In cooling, refrigerant arrives at a coil in one pipe, as liquid with some vapour, and must be shared equally between two circuits. This fitting divides it. Datum: the fitting's axis, with z = 0 at the ends of the two outlet tubes and z running toward the inlet pipe. The axis lies level in the unit, with one outlet about 9 mm higher than the other.

- Outlet tubes: 8 mm outside, 7 mm bore, parallel to the axis and 5 mm either side of it, coming from the -z side.
- Inlet pipe: 6 mm outside, on the axis, coming from the +z side and ending at z = 10.
- All three are brazed in by torch and need a positive stop.
- R32 at up to 4.2 MPa. In heating it flows the other way.
- 4,000 a year.

Equal sharing asks for symmetry, so the fitting is a round brass body with its outlets drilled as a mirrored pair. C360 brass turns and drills freely. A lathe makes the outside and the inlet, and a drill jig places the outlets.

Mirrored bores don't cancel gravity: with one outlet 9 mm above the other, the lower can draw more of the liquid when the flow is slow. Equal sharing is therefore still to be proved, by running the unit in cooling at its lowest load and comparing the temperatures at which the two circuits leave the coil. If the upper one leaves clearly warmer, the fitting must be turned on its axis until the outlets lie level, and the outlet tubes bent to suit. The outlets lean 25° from upright, so that takes 65° more the same way; a full quarter turn would leave one 4 mm higher.

Every socket is 8 mm deep with 0.1 mm of play, and a smaller drill behind it leaves the stop. That makes the body 26 mm long. A diameter of 22 mm leaves 1.95 mm outside the outlet sockets and 1.9 mm between them. The inlet end tapers to a 10 mm neck, which leaves the same 1.95 mm round its socket.

Inside, the 5 mm inlet bore overlaps each 7 mm outlet bore by 1 mm sideways and 3.5 mm in length. The two windows, each about 3.2 x 3.5 mm, together exceed the inlet bore's area.

The part in CadQuery (millimetres):

```python
"""Distributor. Here z = 0 is the face that the outlet tubes enter; the brief's datum, the tubes' ends, lies at z = 8."""

import math
import cadquery as cq

TUBE = 8
BRAZE_GAP = 0.1
FEED_SPREAD = 5
SPLIT_D = 22
SPLIT_L = 26
SOCKET = 8
LIQUID_STUB = 6


def turned(profile):
    """The solid of an (r, z) outline about z."""
    return cq.Workplane("XZ").polyline(profile).close().revolve(360, (0, 0, 0), (0, 1, 0))


def drilled(d, depth):
    """What a 118 degree drill takes, from the origin along z."""
    return turned([(0, 0), (d / 2, 0), (d / 2, depth), (0, depth + d / 2 / math.tan(math.radians(59)))])


SPLIT_PROFILE = [(5, SPLIT_L), (5, SPLIT_L - 4), (SPLIT_D / 2, SPLIT_L - 10), (SPLIT_D / 2, 0)]
SPLIT_INLET, SPLIT_OUTLET = [(LIQUID_STUB + BRAZE_GAP, SOCKET), (5, 15.5)], [(TUBE + BRAZE_GAP, SOCKET), (7, 14)]  # drill and depth

result = turned([(0, SPLIT_L), *SPLIT_PROFILE, (0, 0)])
for d, depth in SPLIT_INLET:
    result = result.cut(drilled(d, depth).rotate((0, 0, 0), (1, 0, 0), 180).translate((0, 0, SPLIT_L)))
for x in (-FEED_SPREAD, FEED_SPREAD):
    for d, depth in SPLIT_OUTLET:
        result = result.cut(drilled(d, depth).translate((x, 0, 0)))
```
